Design the piece that holds a gearmotor down on the frame board of a small classroom robot. 20,000 a year, used indoors.

Datum: the board's top face, midway between two 2.2 mm holes at y = ±9.3; x points to the wheel. The board is 1.6 thick. The motor lies along x, 12 wide and 10 high, and its round-sided can runs inward from x = 3.3 to -11.7. The gearbox is open: back plate from 3.3 to 4.1, middle plate from 6.4 to 7.2, front plate ending at 12.4. Between the first two plates are only posts and gears, within 5.3 of the centre line.

A battery deck lies 12 above the board. The wheel's hub begins at x = 13.6.

The wheel, centred at x = 19, can push up with 7.8 N. Stalled, the motor twists about its shaft with 0.05 N m. It mustn't rattle or creep along x.

A bridge over the motor, moulded in ABS, does it with two M2 screws from below. Their nuts drop into hexagons sunk in the ears. The bridge is 11.5 high, 0.5 under the deck, with walls of 1.1 and a roof of 1.4.

Motor heights vary, so a plain roof would rattle or bend. It clears the gearbox by 0.1, and two small crush ribs beside the legs press on the back plate instead. The ears start 0.15 off the board, and the screws close that gap and flatten the ribs. I expect them to yield at about 9 N each. The wheel's 7.8 N levers the motor up about its inner end, 11.7 behind the datum, with 7.8 × 30.7 / 15.4 = 15.5 N, under the 18 N of both. That needs a test.

Two inner ribs, 2 wide at the foot, stand in the 2.3 gap between the gearbox plates and stop it creeping. Every hollow opens to the feet or to the top, so the mould needs no slides.

CAD program (build123d, mm):

```python
"""Motor bracket."""

from math import radians, tan
from build123d import *

SIDES = (-1, 1)  # left, right; or rear, front
UP = (Align.CENTER, Align.CENTER, Align.MIN)
DRAFT = 0.5
MOTOR_X = 39.6
MOTOR_W, MOTOR_H = 12, 10
GEARBOX_L = 9.1
PLATE_T = 0.8
MID_PLATE = -5.2
M2_CLEAR = 2.2
NUT_AF = 4
NUT_PLAY = 0.1
EAR_D, EAR_H, NUT_SEAT = 7, 3.4, 1.4
BRACKET_X, BRACKET_HOLE_Y = 27.2, 9.3
BRACKET_IN, BRACKET_OUT = 4.4, 7  # from the holes along the motor
BRACKET_W, BRACKET_H, BRACKET_R = 14.5, 11.5, 1
EAR_BLEND, EAR_EDGE_R = 1.2, 0.4
BRACKET_PLAY, ROOF_PLAY, TUNNEL_R = 0.16, 0.1, 0.5
BRACKET_NIP = 0.15  # the screws close this gap under the ears and flatten two crush ribs on the gearbox's back plate; drawn before they do
NIP_Y, NIP_L, NIP_TIP, NIP_FLANK = 4.9, 2, 0.06, 25  # the ribs stand beside the legs and yield at about 9 N each, so the roof stays flat
KEY_W, KEY_H = 2, 0.65  # ribs between the gearbox plates


def lean(height, angle=DRAFT):
    """What a drafted wall gives way over a height."""
    return height * tan(radians(angle))


NIP_X = MOTOR_X - GEARBOX_L + PLATE_T / 2 - BRACKET_X


def nut_trap():
    """The room of an M2 nut in an ear, and its screw's hole."""
    with BuildPart() as trap:
        with BuildSketch(Plane.XY.offset(NUT_SEAT)):
            RegularPolygon((NUT_AF + NUT_PLAY) / 2, 6, major_radius=False)
        extrude(amount=EAR_H - NUT_SEAT + EAR_BLEND)
        Cylinder(M2_CLEAR / 2, EAR_H, align=UP)
    return trap.part


key_x, roof = MOTOR_X + (MID_PLATE - GEARBOX_L) / 2 - BRACKET_X, MOTOR_H + ROOF_PLAY
wall = BRACKET_W / 2 - lean(EAR_H + EAR_BLEND)
with BuildPart(mode=Mode.PRIVATE) as ears:
    with BuildSketch():
        SlotCenterToCenter(2 * BRACKET_HOLE_Y, EAR_D, rotation=90)
    extrude(amount=EAR_H, taper=1)
    fillet(ears.edges().group_by(Axis.Z)[-1], EAR_EDGE_R)
    with BuildSketch(Plane.XY.offset(EAR_H)):  # blends up to the walls
        Rectangle(EAR_D - 2 * (EAR_EDGE_R + lean(EAR_H, 1)), 2 * (wall + EAR_BLEND))
    extrude(amount=EAR_BLEND, taper=1)
    with Locations(*[(0, side * (wall + EAR_BLEND), EAR_H + EAR_BLEND) for side in SIDES]):
        Cylinder(EAR_BLEND, EAR_D, rotation=(0, 90, 0), mode=Mode.SUBTRACT)
with BuildPart() as bracket:
    with BuildSketch():
        with Locations(((BRACKET_OUT - BRACKET_IN) / 2, 0)):
            Rectangle(BRACKET_IN + BRACKET_OUT, BRACKET_W)
    extrude(amount=BRACKET_H, taper=DRAFT)
    fillet(bracket.edges().filter_by(Axis.X).group_by(Axis.Z)[-1], BRACKET_R)
    add(ears.part)
    with BuildSketch(Plane.YZ) as tunnel:
        Trapezoid(MOTOR_W + 2 * BRACKET_PLAY, roof, 90 - DRAFT, align=(Align.CENTER, Align.MIN))
        fillet(tunnel.vertices().group_by(Axis.Y)[-1], TUNNEL_R)
    extrude(amount=2 * BRACKET_OUT, both=True, mode=Mode.SUBTRACT)
    with BuildSketch():
        with Locations(*[(key_x, side * (MOTOR_W / 2 + BRACKET_PLAY)) for side in SIDES]):
            Rectangle(KEY_W, 2 * KEY_H)
    extrude(amount=roof, taper=-DRAFT)
    with BuildSketch(Plane.XY.offset(MOTOR_H - BRACKET_NIP)):
        with Locations(*[(NIP_X, side * NIP_Y) for side in SIDES]):
            Rectangle(NIP_L, NIP_TIP)
    extrude(amount=ROOF_PLAY + BRACKET_NIP, taper=-NIP_FLANK)
    with GridLocations(0, 2 * BRACKET_HOLE_Y, 1, 2):
        add(nut_trap(), mode=Mode.SUBTRACT)

result = bracket.part
```
